Each of the four motor pods on a drone has an opening at its end, and the lid for it also has to cool the motor controllers taped to its inside: up to two, each 15 mm wide, 32 mm high and giving off roughly 10 W in hover. From the centre of the pod's end face, which is 52 mm wide and 46 mm high, the opening reaches 16.5 mm to either side and 20.5 mm up and down (21.5 mm down at the two rear pods, whose lower half is a nylon fairing; all else is aluminium), and four M2.5 threads stand 20 mm to the side and 16 mm up or down. Rotor wash blows over the outside, and rain hits it. The yearly need is 400.

The lid is the heat path, so it is aluminium: 6061-T6 conducts far better than any plastic and passes heat on to the pod through its rim. It is milled from bar in two set-ups and anodised against the weather.

It measures 52 x 44 x 5 mm, as wide as the pod's face. A pocket of 34 x 38 mm, 3.5 mm deep, takes two controllers side by side, since 2 x 15 mm leaves 4 mm over. It leaves a 1.5 mm wall between them and the rotor wash, and sinks them into the lid, which saves room in the pod. The pocket's 4.2 mm corners suit an 8 mm cutter.

Four 2.9 mm holes clear the M2.5 screws. The outer edge is rounded by 3 mm, which still leaves a flat under each button head: the head reaches 22.4 mm from the centre and the rounding starts at 23 mm.

CAD program (CadQuery, mm):

```python
"""Pod cover. Closes the pod, and is the heat sink of its controllers."""

import cadquery as cq

COVER, COVER_EDGE, COVER_SCREW = (52, 44, 5), 3, (20, 16)
COVER_POCKET = (34, 38, 3.5)

COVER_HOLES = [(a * COVER_SCREW[0], b * COVER_SCREW[1]) for a in (-1, 1) for b in (-1, 1)]

cover_pocket = (
    cq.Workplane("XY")
    .box(*COVER_POCKET, centered=(True, True, False))
    .edges("|Z")
    .fillet(4.2)
)

result = (
    cq.Workplane("XY")
    .box(*COVER, centered=(True, True, False))
    .edges("|Z")
    .fillet(5)
    .faces(">Z")
    .edges()
    .fillet(COVER_EDGE)
    .cut(cover_pocket)
    .faces("<Z")
    .workplane(origin=(0, 0, 0))
    .pushPoints(COVER_HOLES)
    .hole(2.9)
)
```
